The case closes the front of a robot's elbow, carries the rolling forearm's gearbox and holds oil round its gears. Datum: forearm axis and the housing's front face; y up.

- Housing: M10 threads at x ±89.5, y ±69 and ±88; holes for 8 mm dowels at x 89.5, y 53 and x -89.5, y -53. Its opening is 156 mm wide for the first 27 mm behind the face, and wider above the axis beyond that. The case drops in from above.
- Gearbox, in front: 140 mm body reaching 40 mm behind its flange; twelve M6 screws on a 158 mm circle.
- Gears, 31 to 62 mm behind the face: wheels up to 123 mm over the teeth on the axis, and 78 mm pinions 97.5 mm out at 61° and 93.75 mm out at 114°.
- A motor plate shuts the back.
- A hood stands on two M5 posts in the flange's top edge, at x ±60, 6 mm in front of the face.
- A 5 mm gauge pin comes from the forearm at x 0, y 91, to set its zero.
- Tilt: 4.7 kN m in a crash.
- Light weight matters; 150 a year.

Three gear centres, a gearbox seat and oil-tight faces must agree closely in one light part, so it is milled from a 6061 block. At 150 a year that avoids a pattern, and most surfaces would need cutting anyway.

The flange is 202 x 200 x 15 mm. Tipping about its lower edge, 4.7 kN m pulls the topmost M10 screws with about 7 kN each. Two 8 mm dowels fix its place.

Behind it the wheels run in a 128 mm room and the pinions in two of 81 mm, with 2.5 and 1.5 mm round the teeth. The outline follows these rooms, with 4 mm walls round the pinions. Near the face it is cut back to 153 mm wide, which passes the 156 mm opening.

From the front a 140 mm bore takes the gearbox. Two M10 x 1 ports fill and drain the oil.

The model, in build123d:

```python
"""Gear case. z runs forward along the forearm axis, and the housing's front face lies at z = 160.
The wrist's spur gears run in 0.15 l of gear oil VG 100. The case's flange, the motor plate and the flange between gearbox and forearm are bedded on flange sealant."""

import math
from build123d import *

EDGE = 0.5
PITCH = {3: 0.5, 4: 0.7, 5: 0.8, 6: 1, 8: 1.25, 10: 1.5, 12: 1.75, 16: 2, 20: 1.5, 32: 1.5}
CLEARANCE = {3: 3.4, 4: 4.5, 5: 5.5, 6: 6.6, 8: 9, 10: 11, 12: 13.5, 16: 17.5}
COUNTERBORE = {4: 8, 5: 10, 6: 11, 8: 15, 10: 18, 12: 20, 16: 26}
PULL_DOWEL = (8, 30)
OIL_PLUG_D = 10
OIL_PLUG_PITCH = 1
OIL_THREAD_L = 11
OIL_PORT_L = 14
ZERO_D, ZERO_DEEP = 5, 6  # each axis has a reamed hole on both sides of its joint, and is at zero when the gauge's pins enter both


def polar(radius, angle):
    return radius * math.cos(math.radians(angle)), radius * math.sin(math.radians(angle))


def bolt_circle(diameter, count, start=0):
    return [polar(diameter / 2, start + 360 * k / count) for k in range(count)]


def corners(x, y, about=(0, 0)):
    return [(about[0] + a * x, about[1] + b * y) for a in (-1, 1) for b in (-1, 1)]


def moved(points, by):
    return [(x + by[0], y + by[1]) for x, y in points]


WRIST_MODULE = 1.5
WRIST_PINION = 50
A4_TEETH, A5_TEETH = (80, WRIST_PINION), (75, WRIST_PINION)
ELBOW_HALF = 101
ELBOW_TOP = 100
ELBOW_FRONT = 160
ROOM_STEP = 36
ROOM_FRONT = 133
A4_ZERO = polar(91, 90)
CASE_SCREWS, CASE_DOWELS = corners(89.5, 88) + corners(89.5, 69), [(89.5, 53), (-89.5, -53)]
CASE_FROM, CASE_FLANGE_T, CASE_BARREL_R, CASE_NOTCH, WHEEL_ROOM_R = 94, 15, 76, 131, 64
A4_SEAT = ELBOW_FRONT + CASE_FLANGE_T
A4_MOTOR_AT, A5_MOTOR_AT = polar(WRIST_MODULE * sum(A4_TEETH) / 2, 61), polar(WRIST_MODULE * sum(A5_TEETH) / 2, 114)
PINION_ROOM_D, CASE_WALL, CASE_LOBE = 81, 4, (12, 138)
CASE_PORTS = [(x, 114) for x in (-38, 40)]  # fill and drain
WEEP_HOLE, WEEP_D = (70, -84), 5  # at the lowest corner of the motors' room when the forearm hangs
PLATE_SCREWS, PLATE_DOWELS = [polar(70, a) for a in (10, 170, 240, 300)] + [CASE_LOBE], [polar(70, a) for a in (205, 335)]
FRONT_POSTS = [(-60, 166), (60, 166)]
A4_BODY_D = 140
A4_CASE_SCREWS = bolt_circle(158, 12, 15)


def upward(y, x=0, z=0):
    """A place whose z points along the link's y."""
    return Pos(x, y, z) * Rot(-90, 0, 0)


def spread(place, points, turned=Location()):
    return [place * Pos(x, y) * turned for x, y in points]


UP, DOWN = (Align.CENTER, Align.CENTER, Align.MIN), (Align.CENTER, Align.CENTER, Align.MAX)


def drill(place, points, diameter, depth):
    with Locations(*spread(place, points)):
        Cylinder(diameter / 2, depth, align=DOWN, mode=Mode.SUBTRACT)


def seat(place, diameter, depth, points=((0, 0),)):
    """A bore with a lead-in."""
    drill(place, points, diameter, depth)
    with Locations(*spread(place, points)):
        Cone(diameter / 2, diameter / 2 + EDGE, EDGE, align=DOWN, mode=Mode.SUBTRACT)


def tap(place, points, size, depth, blind=True):
    drill(place, points, size, depth)
    if blind:
        drill(place, points, size - PITCH[size], depth + 2 * PITCH[size])


def oil_port(place, points, depth=OIL_PORT_L, size=OIL_PLUG_D):
    drill(place, points, size, OIL_THREAD_L)
    drill(place, points, size - OIL_PLUG_PITCH, depth)


def screw_holes(place, points, size, depth, sunk=0):
    drill(place, points, CLEARANCE[size], depth)
    if sunk:
        drill(place, points, COUNTERBORE[size], sunk)


def belt_round(circles):
    """The outline that is drawn taut round circles, given counter-clockwise as (centre, radius)."""
    angles = [math.degrees(math.atan2(b[1] - a[1], b[0] - a[0]) - math.acos((r - s) / math.dist(a, b))) for (a, r), (b, s) in zip(circles, circles[1:] + circles[:1])]
    edges = []
    for k, (centre, radius) in enumerate(circles):
        arc = moved([polar(radius, angles[k - 1] + (angles[k] - angles[k - 1]) % 360 * part) for part in (0, 0.5, 1)], centre)
        after, its_radius = circles[(k + 1) % len(circles)]
        edges += [Edge.make_three_point_arc(*arc), Edge.make_line(arc[2], moved([polar(its_radius, angles[k])], after)[0])]
    return Face(Wire(edges))


def level(z):
    return Pos(0, 0, z)


def case_outline():
    lobe = PINION_ROOM_D / 2 + CASE_WALL
    with BuildSketch() as outline:
        add(belt_round([((0, 0), CASE_BARREL_R), (A4_MOTOR_AT, lobe), (CASE_LOBE, 9), (A5_MOTOR_AT, lobe)]))
        with Locations((-CASE_BARREL_R - 0.5, ROOM_STEP + 10)):  # clears the housing's wall at x = -78, which steps back only above y = 32
            RectangleRounded(60, 120, 12, align=Align.MAX, mode=Mode.SUBTRACT)
    return outline.sketch


front, back = level(A4_SEAT), level(CASE_FROM) * Rot(0, 180, 0)
mirrored = lambda points: [(-x, y) for x, y in points]
with BuildPart() as case:
    extrude(level(CASE_FROM) * case_outline(), ELBOW_FRONT - CASE_FROM, dir=(0, 0, 1))
    with Locations(*[(side * (CASE_BARREL_R + 20.5), 0, CASE_NOTCH) for side in (-1, 1)]):  # clears the housing's screw bosses
        Box(40, 400, ELBOW_FRONT - CASE_NOTCH, align=UP, mode=Mode.SUBTRACT)
    with BuildSketch(Plane.XY.offset(ELBOW_FRONT)):
        RectangleRounded(2 * ELBOW_HALF, 2 * ELBOW_TOP, 10)
    extrude(amount=CASE_FLANGE_T)
    drill(back, [(0, 0)], 2 * WHEEL_ROOM_R, ROOM_FRONT - CASE_FROM + 1)
    drill(back, mirrored([A4_MOTOR_AT, A5_MOTOR_AT]), PINION_ROOM_D, CASE_NOTCH - 3 - CASE_FROM)
    seat(front, A4_BODY_D, A4_SEAT - ROOM_FRONT)
    tap(front, A4_CASE_SCREWS, 6, 14)
    oil_port(level(ELBOW_FRONT), CASE_PORTS, ELBOW_FRONT - CASE_NOTCH + 3)
    drill(front, [A4_ZERO], ZERO_D, ZERO_DEEP)
    screw_holes(front, CASE_SCREWS, 10, CASE_FLANGE_T)
    drill(front, CASE_DOWELS, PULL_DOWEL[0], CASE_FLANGE_T)
    drill(front, [WEEP_HOLE], WEEP_D, CASE_FLANGE_T)
    tap(back, mirrored(PLATE_SCREWS), 5, 13)
    drill(back, mirrored(PLATE_DOWELS), 5, 10)
    tap(upward(ELBOW_TOP), [(x, -z) for x, z in FRONT_POSTS], 5, 11)

result = case.part
```
